Two coils on one leg of a current transformer are connected in parallel by this conductor. It joins like ends: start to start, or finish to finish.

Each coil end sits in a crimp splice 12 mm long. Put the first splice's centre at x = 0; the second is at x = 144 mm, on the same line. In both, the coil's 0.7 mm copper tail runs right through, and your conductor lies beside it. The half of the first splice at x below 0 is taken by other wires and must stay free. A splice half grips properly only with 1.04 to 2.62 mm² of copper in it.

The current is 1.25 A in normal use; allow for 5 A, since the coils do not always share equally. The run passes close over the coils and is later buried in silicone, at up to about 120 C. Four go into each unit, 8,000 a year.

The crimp sets the diameter, not the current. The coil's tail fills 0.385 mm², so the link must add at least 0.655 mm². Wire of 0.9 mm gives 0.636 and falls short; 1.0 mm gives 0.785, for 1.17 mm² in all. At 5 A that is 6.4 A/mm², over a short run that loses about 0.1 W.

The length is 150 mm. One end stops at the middle of the first splice, which leaves the other half free, and the far end runs right through the second one.

It is enamelled copper, because it passes over the coils, bared where it is crimped. Both splices are on one line, so the wire stays straight: it is only straightened and cut to length.

The part in OpenSCAD (millimetres):

```openscad
// Link, drawn about its middle: the first splice's centre, x = 0 in the brief, is at x = -75 here.

$fn = 96;

COIL_X = 72;
SPLICE_L = 12;
LINK_D = 1;
LINK_L = 2 * COIL_X + SPLICE_L / 2;

rotate([0, 90, 0])
    cylinder(d = LINK_D, h = LINK_L, center = true);
```
